- 300 a year are needed.
- The plate carries the robot's ratings on the side of its cast-iron base, where an installer can read them.
- It lies on a machined-hole pattern in a flat, painted face: four M3 threads, 5.5 mm deep, at (±37, ±29) mm from the plate's centre.
- Cast pads on both sides leave a width of about 110 mm. Above them the flat narrows: at the plate's upper edge it is little more than 60 mm wide between its rounded borders.
- The screws are M3 × 5 with button heads 5.7 mm across.
- It bears no load, but meets paint mist, wiping and water jets.

Nothing loads this plate, so thin sheet is enough: 0.8 mm aluminium 5052, laser-cut and painted black. With an M3 × 5 screw it leaves 4.2 mm in the thread, which is 5.5 mm deep.

On a blank plate an installer could read nothing, so it is laser-engraved through the black paint to the bare metal, in letters 3 mm high. It gives the maker's name and address, the type, the serial number and the year; then the ratings: 13 kg at 2134 mm, 220 V, 6380 W, IP65, 385 kg; and last the warning "For non-flammable paint and glue only". Ten lines, 5 mm apart, take 48 mm of the 52 mm between the upper and the lower screw heads. The laser takes off only the paint, so the sheet keeps its shape, and the bare aluminium in the letters doesn't rust.

The outline is 84 × 68 mm, 5 mm beyond the screws' centres each way. The 5.7 mm heads then lie wholly on the plate, with about 2 mm to spare. In the 110 mm between the pads, each side has about 13 mm to spare. Higher up the plate is wider than the flat: where the base's threads lie, its two upper corners stand about 0.6 mm off the base, where they can catch a cloth. The base's designer is therefore asked to move the four threads 8 mm down the flat before the base is drilled. At the plate's upper edge the flat is then about 85 mm wide, and the whole plate lies on it. The threads keep their distances from each other, so the plate suits them as it is.

The holes are 3.4 mm, which takes up small errors in the drilled threads. Corners are rounded to 3 mm so that they don't catch a wiping cloth.

The model, in FreeCAD:

```python
"""Rating plate."""

import FreeCAD as App
import Part
from FreeCAD import Vector

CLEAR = {3: 3.4, 4: 4.5, 5: 5.5, 6: 6.6, 8: 9, 10: 11, 12: 13.5}  # ISO 273
RATING_PLATE = (84, 68, 0.8)  # its lettering is lasered through the paint alone, so it has no depth here


def grid(w, h, x=0, y=0):
    return [(x + i * w / 2, y + j * h / 2) for i, j in ((-1, -1), (1, -1), (1, 1), (-1, 1))]


RATING_SCREWS = grid(RATING_PLATE[0] - 10, RATING_PLATE[1] - 10)

width, height, thickness = RATING_PLATE
plate = Part.makeBox(width, height, thickness, Vector(-width / 2, -height / 2, 0))
corners = [e for e in plate.Edges if abs(e.CenterOfMass.z - thickness / 2) < 1e-6]
plate = plate.makeFillet(3, corners)

holes = [Part.makeCylinder(CLEAR[3] / 2, thickness + 2, Vector(x, y, -1)) for x, y in RATING_SCREWS]

result = plate.cut(holes)
Part.show(result)
```
